Above a shop robot's lower tray, one upright carries a second tray with 7.5 kg of goods, a tablet and a camera, and hides their leads. Heights are from its foot. Two flanges are bored 30.1 mm: one holds its foot, with a hub from 0 to 32 mm, and one sits on it and carries the tray, with a hub from 256 to 288 mm. Each has two M5 screws with 3.5 mm points, entering from the rear at 13, 25, 263 and 275 mm. Clamps for 30 mm grip it at 559 and 643 mm. A cap stops on its end at 669 mm, with an M3 screw from the right at 663 mm. Leads leave through 7 mm bushes (front 272, rear 296) and USB plugs through 13 mm holes (rear 533, front 617). A 16 mm plug must pass inside. The robot tips before a push at the top reaches 90 N. 1,000 a year.

The flanges and clamps ask for 30 mm outside, and the leads for a hollow, so this is a tube. I take 6063-T6 with a 3 mm wall: the 24 mm bore passes the 16 mm plug. It is ordered drawn, 29.8 to 30.0 mm outside: common extruded tube can be some tenths over size, and wouldn't enter the flanges' 30.1 mm bores.

Bending is worst just above the lower hub. A push of 90 N at the top gives 90 x 637 = 57 N m there, and 57,330/1,565 = 36.6 MPa, well below the alloy's yield. Steel would be stronger than needed and put weight high on a machine that must not tip.

The tube is sawn to 669 mm, then drilled and tapped in a jig. The holes for the screws' points are 3.6 mm and go through the rear wall only, so each point pins the tube against both turning and lifting. The 3 mm wall also holds the cap's M3 thread without an insert.

The part in FreeCAD (millimetres):

```python
"""Mast."""

import FreeCAD as App
import Part
from FreeCAD import Vector

WALL = 3
PLATE_T = 5
DECK_Z = 303
DECK_TOP = DECK_Z + PLATE_T
POST_L = 72
STAND_Z = DECK_TOP + POST_L
TRAY_ZS = (388, 670)
MAST_D, MAST_T, MAST_Z, MAST_TOP = 30, 3, STAND_Z + PLATE_T, 1054
HUB_SCREW_ZS = (13, 25)
HUB_LEAD_Z = 16
UPPER_FLANGE_Z = TRAY_ZS[1] + WALL
LEAD_D = 7
USB_HOLE = 13
TABLET_CLAMP_Z, CAMERA_CLAMP_Z, USB_BELOW = 944, 1028, 26
DOG_POINT_D = 3.5
CAP_SCREW_Z = 8
CAP_Z = 1040


def hole(d, z, direction):
    return Part.makeCylinder(d / 2, MAST_D, Vector(0, 0, z - MAST_Z), direction)


MAST_LEADS = [(-1, UPPER_FLANGE_Z - HUB_LEAD_Z), (1, UPPER_FLANGE_Z + 8)]  # side (1 is the rear) and height above the floor, MAST_Z more than from the foot: rim sensors and stop button
MAST_USB = [(1, TABLET_CLAMP_Z - USB_BELOW), (-1, CAMERA_CLAMP_Z - USB_BELOW)]  # a moulded USB-C plug passes these holes
MAST_SCREW_ZS = [MAST_Z + z for z in HUB_SCREW_ZS] + [UPPER_FLANGE_Z - z for z in HUB_SCREW_ZS]

mast = Part.makeCylinder(MAST_D / 2, MAST_TOP - MAST_Z)
mast = mast.cut(Part.makeCylinder(MAST_D / 2 - MAST_T, MAST_TOP - MAST_Z))
cuts = [hole(DOG_POINT_D + 0.1, z, Vector(0, 1, 0)) for z in MAST_SCREW_ZS]
cuts.append(hole(3, CAP_Z + CAP_SCREW_Z, Vector(-1, 0, 0)))
for d, places in ((LEAD_D, MAST_LEADS), (USB_HOLE, MAST_USB)):
    for side, z in places:
        cuts.append(hole(d, z, Vector(0, side, 0)))
for tool in cuts:
    mast = mast.cut(tool)

result = mast
Part.show(result)
```
